Seal the lid of an outdoor electronics box against rain. One per box, ten boxes a year.

The rim is an octagon of 30 mm wide rails, 320 x 630 mm over their outer faces, with 420 mm long sides and 110 mm ends. An open slot, 8.2 mm wide, runs along the middle of each rail's top. Wall panels, 2 or 3 mm thick, stand against the outside, with their top edges flush with the rails. Water running off the lid must not get behind them.

Ten M5 screws hold the lid. Each passes a hard spacer, 12 mm across and 2 mm high, which sets the gap. Measured from the octagon's centre, they stand at (0, ±300), (±145, ±60) and (±145, ±180).

One sensor lead, 1.6 mm thick, leaves across the right-hand rail, as seen from the front, 198 mm forward of the centre. The lid is a thin plastic sheet, 3 mm acrylic, that ends flush with the rails' outer faces. It must stay flat between its screws.

The lid is thin, so the seal has to be soft: closed-cell foam with a self-adhesive underside, 3 mm thick, squeezed to the spacers' 2 mm. A hard rubber would bow the lid between its screws.

The ring reaches 3 mm outside the rails, over the top edges of the panels: flush with the 3 mm ones, and 1 mm past the 2 mm ones. The lid doesn't press on this edge, so it must be stuck down on the panels as well as on the rails. Water then runs off outside them. Inward it covers 26 of the rails' 30 mm.

Fourteen 12 mm holes let the spacers stand directly on the rails, so the screws tighten on something solid and the squeeze is the same at each of them.

Between the screws the foam lifts the lid. Soft closed-cell foam presses with about 14 kPa, but hardly at all over the open slot, so 17.8 of its 26 mm count: 0.25 N/mm. Under this load a 100 mm wide strip of the lid (3000 MPa), held level at its screws, rises by 0.25 x 120⁴ / (384 x 3000 x 225) = 0.2 mm along the sides. With the brief's ten screws alone, it would rise by 1.2 mm over the 188 mm across each slanted side. The foam's push fades as the lid rises, so there the lid would settle at about 1.2 / (1 + 1.2) = 0.55 mm. It wouldn't be flat, and the foam would keep only 0.45 mm of squeeze, 15% of its thickness, where a rain seal wants at least 20%. So each slanted side has one more screw and spacer in its middle, at (±97, ±252), with a 12 mm hole in the ring. Neighbouring screws are then no more than 120 mm apart, and the foam keeps at least 0.8 mm of squeeze, 27%. The lid's designer is asked for four more 6.6 mm holes at these points, and the rails' designer for one more M5 slot nut in the top of each slanted rail.

The lead gets a 1.6 mm slit right across the ring. Squeezed foam hardly spreads sideways, so it doesn't close on the lead: of the slit's 1.6 x 2 mm the round lead fills 2.0 mm² and leaves 1.2 mm² open. So the slit is packed with butyl putty round the lead before the lid goes down. The slit is the likeliest place for a leak.

A laser cuts the whole outline from sheet, so ten a year need no cutting die.

CAD program (CadQuery, mm):

```python
"""Gasket. It laps the panels' top edges, so that what runs off the lid stays outside.

Its underside lies at z = 0. The front is toward -y, and +x is the right-hand side as seen from the front.
"""

import math
import cadquery as cq

profile = 30
half = profile / 2
box_w = 320
nose_l = 110
mitre = 22.5
side_l = 420
corner = (box_w - nose_l) / 2
box_l = side_l + 2 * corner
panel_t = 3
gasket_t = 3
gasket_w = 26
lid_spacer_d = 12
lid_screws = {"Nose": (0,), "Cheek": (0,), "Side": (-180, -60, 60, 180)}  # without those in the cheeks, the slanted sides, the foam would lift the lid there
lid_lead_y, lid_lead_d = -198, 1.6  # one sensor lead leaves through a slit in the gasket, which is packed with putty


def mirrored(points):
    """The right half of an outline, and its mirror image."""
    return [*points, *((-x, y) for x, y in reversed(points) if x)]


def spot(x, y, turn, along, inward):
    a = math.radians(turn)
    return (x + along * math.cos(a) - inward * math.sin(a),
            y + along * math.sin(a) + inward * math.cos(a))


cheek_x, cheek_y = (box_w - corner) / 2, (box_l - corner) / 2
faces = (
    ("Side", -box_w / 2, 0, 270), ("Side", box_w / 2, 0, 90),
    ("Cheek", -cheek_x, -cheek_y, 315), ("Cheek", cheek_x, -cheek_y, 45),
    ("Cheek", -cheek_x, cheek_y, 225), ("Cheek", cheek_x, cheek_y, 135),
    ("Nose", 0, -box_l / 2, 0), ("Nose", 0, box_l / 2, 180))


def ring_holes(screws):
    return [spot(x, y, turn, s, half) for kind, x, y, turn in faces for s in screws[kind]]


def octagon(inset=0):
    slant = inset * math.tan(math.radians(mitre))
    quarter = [(nose_l / 2 - slant, box_l / 2 - inset), (box_w / 2 - inset, side_l / 2 - slant)]
    return mirrored([*((x, -y) for x, y in quarter), *reversed(quarter)])


result = (
    cq.Workplane("XY")
    .polyline(octagon(-panel_t)).close()
    .polyline(octagon(gasket_w)).close()
    .pushPoints(ring_holes(lid_screws)).circle(lid_spacer_d / 2)
    .extrude(gasket_t)
    .cut(
        cq.Workplane("XY")
        .center(box_w / 2, lid_lead_y)
        .rect(2 * profile, lid_lead_d)
        .extrude(gasket_t)
    )
)
```
